Design the rear wall of a granule bin, including its share of the funnel. The bin holds 25 kg of fertilizer on a field robot and has a lid that comes down on this wall's top edge.

Origin: the middle of the outlet, on the floor flange. The bin is 420 long and 250 wide outside. Its side walls go straight up from 72 to 310 mm; below 72 they slope in to an outlet of 140 lengthwise by 160 across. Your wall closes the rear, is welded to both side walls and stands on the flange. Granules have to slide off it without catching on a seam or ledge. Keep it light, as four of these bins hang far behind the rear axle. Rain, dust and fertilizer. 120 a year.

Upright wall and funnel part come from one blank with one fold, so there is no seam across the granules' way. The fold is at 72 mm. Below it the sheet runs in 139 mm and narrows to the outlet; that is a slope of only 27°, which the side walls fix, so the last granules will need some shaking.

1 mm of DC01 is enough. At the fold the granules press sideways with about 0.9 kPa. On a panel 248 wide, 0.3 x 0.0009 x 248² / 1² gives 17 MPa. Thicker sheet would only add weight at the tail.

The wall is 247.8 wide: 1 mm narrower on each side than the bin, plus 0.1 for fit. Its edges then meet the side walls' edges at the inner corner, and the weld fills the open corner from outside.

It is laser cut and folded, welded, and then powder coated as a whole bin, so the coat also covers the seams.

CAD program (OpenSCAD, mm):

```openscad
// Bin back.

$fn = 96;

THICK_SHEET = 2;
PLATE = 3;
SMALL_TUBE = 20;
RIM_Z = 846;
RIM_TOP = RIM_Z + SMALL_TUBE;
BIN_L = 420;
BIN_W = 250;
BIN_T = 1;
BIN_TOP = 1183;
FUNNEL_TOP = 945;
OUTLET = [140, 160];
BIN_Z = RIM_TOP + PLATE + 2 * THICK_SHEET;
BIN_H = BIN_TOP - BIN_Z;
FUNNEL_H = FUNNEL_TOP - BIN_Z;

function arc(centre, r, from, to, steps = 24) =
    [for (i = [0 : steps]) let (a = from + (to - from) * i / steps) centre + r * [cos(a), sin(a)]];

// Section of the folded sheet, in y and z; the inside radius is one thickness.
module wall_section(out, outlet, angle) {
    foot = [-outlet, 0] - BIN_T / tan(angle) * [cos(angle), sin(angle)];  // the sheet's outer edge stands on the bin's floor
    bend = [2 * BIN_T - out, FUNNEL_H + BIN_T * tan((angle - 90) / 2)];
    polygon(concat(
        [foot],
        arc(bend, BIN_T, angle + 90, 180),
        [[BIN_T - out, BIN_H], [-out, BIN_H]],
        arc(bend, 2 * BIN_T, 180, angle + 90),
        [foot + BIN_T * [-sin(angle), cos(angle)]]
    ));
}

// An upright wall at y = -out with its part of the funnel, which narrows from half to outlet_half.
module bin_wall(out, outlet, half, outlet_half) {
    run = [BIN_T - out + outlet, FUNNEL_H];
    angle = atan2(run[1], run[0]);
    gap = 0.1;
    difference() {
        rotate([90, 0, 90])
            linear_extrude(2 * (half - BIN_T - gap), center = true)
                wall_section(out, outlet, angle);
        for (side = [0, 1])
            mirror([side, 0, 0])
                translate([0, -outlet, 0])
                    rotate([angle, 0, 0])
                        linear_extrude(4 * BIN_T, center = true)
                            polygon([
                                [outlet_half - gap, 0],
                                [outlet_half - gap, -1],
                                [half, -1],
                                [half, norm(run)],
                                [half - BIN_T - gap, norm(run)]
                            ]);
    }
}

bin_wall(BIN_L / 2, OUTLET[0] / 2, BIN_W / 2, OUTLET[1] / 2);
```
